- A permanent hinge pin for the brass toggle under a drop-out fuse tube. One pin carries the tube's knee, which folds 45 degrees; an identical one carries a sprung release lever, which turns 55 degrees. That makes 100,000 a year.
- Datum: the outer face of one toggle ear. The ears are 3.5 mm thick with 26 mm between them, so the far outer face is at 33 mm. Their holes can be drilled to suit the pin, up to 7.1 mm.
- The knee's hub and the lever are each 25.4 mm wide with a 7.2 mm bore. Both must stay free after the pin is fixed. A spring with a 7.9 mm bore surrounds the lever's pin.
- The toggle swings between steel cheeks 40 mm apart, centred on it.
- Take the full 150 N of a hook-stick pull as the load on one pin.
- Salt fog, with no upkeep of the joint.

Closing a plain rivet would draw the ears together and pinch the hub, which has only 0.6 mm of end play. So this pin has a shoulder. Its 7 mm body runs 29.5 mm, through the near ear and up to the inner face of the far one. A 6 mm tenon passes through that ear and is spun over outside. The ear is gripped between shoulder and head, and the 26 mm gap stays open.

I cold head it in copper, which forms the head and tenon without cutting, spins over at low force against a cast brass ear, and does not rust in the joint.

The body has 0.2 mm of play in the 7.2 mm bores. Strength is ample: half the load on the tenon gives 75 / 28.3 = 2.7 MPa of shear.

Both finished heads are low domes, 10.5 mm across and 2.5 mm high. Over the ears they make 38 mm, which leaves 1 mm to each steel cheek.

The part in CadQuery (millimetres):

```python
"""Pivot rivet, drawn as set.

z = 0 is the outer face of the far ear, where the tenon is spun over.
The brief's datum, the outer face of the near ear, is at z = -33.
"""

import math

import cadquery as cq

TOGGLE_W = 33
EAR_GAP = 26
PIN_HEAD, PIN_L = (10.5, 2.5), (TOGGLE_W + EAR_GAP) / 2
PIN_D = 7
TENON_D = 6


def dome(d, height):
    r = (d * d / 4 + height * height) / (2 * height)
    a = math.asin(d / 2 / r) / 2
    return (
        cq.Workplane("XZ")
        .lineTo(d / 2, 0)
        .threePointArc((r * math.sin(a), height - r + r * math.cos(a)), (0, height))
        .close()
        .revolve(360, (0, 0), (0, 1))
    )


# The tenon is spun over the far ear, which the shoulder holds off the hubs
tenon = cq.Workplane("XY").circle(TENON_D / 2).extrude(-TOGGLE_W)
pin = cq.Workplane("XY", origin=(0, 0, -TOGGLE_W)).circle(PIN_D / 2).extrude(PIN_L)

result = (
    tenon.union(pin)
    .union(dome(*PIN_HEAD))
    .union(dome(*PIN_HEAD).mirror("XY").translate((0, 0, -TOGGLE_W)))
)
```
